A robot's drive wheel has its motor in the hub, and the fixed axle must be kept from turning. Design the lever that does this: it fits the axle's end, 16 mm in diameter with two flats 12 mm apart, and reaches to an M6 pin thread parallel to the axle and 48 mm below it, with the flats parallel to the line between the two. A nut clamps it on the axle, and a link at the pin holds it back. The motor's peak is 12 N m in either direction, near a wet floor. We need 3,000 a year.

Twelve newton metres at 48 mm is 250 N at the pin, which is little for a steel strip. The hard place is the axle hole, where the torque passes as edge pressure on two flats only 10.6 mm long. With a 3 mm plate I get a peak of about 210 MPa there. S355 takes that; 2 mm would see some 320 MPa, too close to yield for a load that reverses.

So it is a flat piece of 3 mm S355, laser-cut with its flatted hole in the same pass and powder-coated. Both holes and the faces clamped round them are masked: some 0.08 mm of powder on each flat would leave 11.94 mm for an axle of 12, and powder under the axle's nut or the pin's would creep and let it loosen. A smear of grease at assembly keeps rust off the bare steel. The bare hole is 16.2 mm across with flats 12.1 apart: loose enough to slide on, tight enough not to rattle once the nut is down.

The outline tapers from about 25 mm across the axle to 16 mm at the pin, following the bending moment. Beside the axle hole the bending stress is about 42 MPa. The pin hole is 6.2 mm.

The part in build123d (millimetres):

```python
"""Torque lever. It sits on the two flats of the hub motor's axle, and hangs down from it."""

import math
from build123d import *

SHEET = 3
AXLE_D = 16
AXLE_FLATS = 12
LEVER = 48
ADD, CUT, KEEP = Mode.ADD, Mode.SUBTRACT, Mode.INTERSECT
FLOOR = Plane.XY
ORIGIN = [(0, 0)]


def symmetric(half):
    """An outline from its right half."""
    return [*half, *[(-p[0], *p[1:]) for p in reversed(half) if p[0]]]


def shifted(points, by):
    return [(p[0] + by[0], p[1] + by[1], *p[2:]) for p in points]


def rect(x0, x1, y0, y1, r=0):
    return [(x0, y0, r), (x1, y0, r), (x1, y1, r), (x0, y1, r)]


def centred(w, h, r=0, at=(0, 0)):
    return shifted(rect(-w / 2, w / 2, -h / 2, h / 2, r), at)


def outline(corners):
    """A sketch from corners (x, y) or (x, y, radius)."""
    points, stops, edges = [Vector(*c[:2]) for c in corners], [], []
    for k, p in enumerate(points):
        a, b = (points[k - 1] - p).normalized(), (points[(k + 1) % len(points)] - p).normalized()
        r, half = corners[k][2] if len(corners[k]) > 2 else 0, math.radians(a.get_angle(b)) / 2
        stops.append((p + a * r / math.tan(half), p + (a + b).normalized() * r * (1 / math.sin(half) - 1), p + b * r / math.tan(half)) if r else (p,))
    for here, after in zip(stops, stops[1:] + stops[:1]):
        if len(here) == 3:
            edges.append(Edge.make_three_point_arc(*here))
        if (after[0] - here[-1]).length > 1e-6:
            edges.append(Edge.make_line(here[-1], after[0]))
    face = Face(Wire(edges))
    return face if face.normal_at().Z > 0 else -face


def pad(corners, start, end, on=FLOOR, draft=0, mode=ADD):
    """Extrudes an outline from start to end above a plane; with draft it narrows on the way."""
    face = on.offset(start) * outline(corners)
    return extrude(face if end > start else -face, amount=abs(end - start), taper=draft, mode=mode)


def pegs(points, d, start, end, on=FLOOR, draft=0, mode=ADD):
    """Round bosses from start to end above a plane; with draft they narrow on the way."""
    height, way = abs(end - start), on.z_dir * math.copysign(1, end - start)
    planes = [Plane(on.from_local_coords((x, y, start)), on.x_dir, way) for x, y in points]
    tip = d / 2 - height * math.tan(math.radians(draft))
    return add([Solid.make_cone(d / 2, tip, height, p) if draft else Solid.make_cylinder(d / 2, height, p) for p in planes], mode=mode)


def holes(points, d, start, end, on=FLOOR, draft=0):
    pegs(points, d, start, end, on, draft, CUT)


with BuildPart() as lever:
    pad(symmetric([(14, 13, 12), (7, -LEVER - 8, 6.5)]), 0, SHEET)
    with BuildPart(mode=CUT):
        pegs(ORIGIN, AXLE_D + 0.2, 0, SHEET)
        pad(centred(AXLE_FLATS + 0.1, 20), 0, SHEET, mode=KEEP)
    holes([(0, -LEVER)], 6.2, 0, SHEET)

result = lever.part
```
